- Ring round the slit jaws that hold a saw blade; it stops them spreading and locates the blade's edges.
- Jaws: 12.76 mm round, 12.5 mm long. Datum: their front end.
- Blade shank: 12.7 mm wide, lying in the slit across the full diameter.
- Two opposed M6 x 8 set screws, 8 mm behind the datum, square to the blade. They pinch it, and their outer ends stand 8.4 mm from the axis. Tightening spreads the jaws with about 2 kN.
- With the screws out, the ring must pass a square hole 15 mm across.
- It moves with the blade, about 5,900 strokes a minute.
- Open to damp air, oil and metal dust.
- 6,000 a year.

The 15 mm hole and the 12.76 mm jaws leave little over 1 mm for a wall. I take 14.7 mm outside and 12.8 mm inside, so the wall is 0.95 mm. If the jaws carried none of the 2 kN, the ring would see 1,000 N / 5.6 mm² = 180 MPa beside its screw holes.

Hard-drawn brass C360 carries that, turns quickly from bar and needs no plating against rust. The bore also leaves the 12.7 mm shank only 0.1 mm of play across its edges.

The ring is as long as the jaws. Two 6.2 mm cross holes clear the screws, which stand about 1 mm out of the ring and so keep it on without another fastener. A shallow 90 degree countersink leads each screw in.

The part in CadQuery (millimetres):

```python
"""Blade collar. Slips on the jaws; the blade screws pass through it and keep it there."""

import cadquery as cq

EDGE = 0.3
COLLAR_L = 12.5
COLLAR_HOLE = 6.2
COLLAR_SUNK = 7.5
SET_SCREW_AT = 8
COLLAR_D, COLLAR_BORE = 14.7, 12.8  # passes the 15 mm square hole; hoops the jaws and guides the shank's edges

collar = (
    cq.Workplane("YZ")
    .circle(COLLAR_D / 2)
    .extrude(COLLAR_L)
    .edges("%CIRCLE")
    .chamfer(EDGE)
    .faces(">X")
    .workplane()
    .hole(COLLAR_BORE)
    .faces(">X")
    .edges(cq.selectors.RadiusNthSelector(0))
    .chamfer(0.2)
)

for plane, y in (("XZ", -COLLAR_D / 2), ("ZX", COLLAR_D / 2)):
    collar = collar.copyWorkplane(cq.Workplane(plane, origin=(SET_SCREW_AT, y, 0))).cskHole(
        COLLAR_HOLE, COLLAR_SUNK, 90
    )

result = collar
```
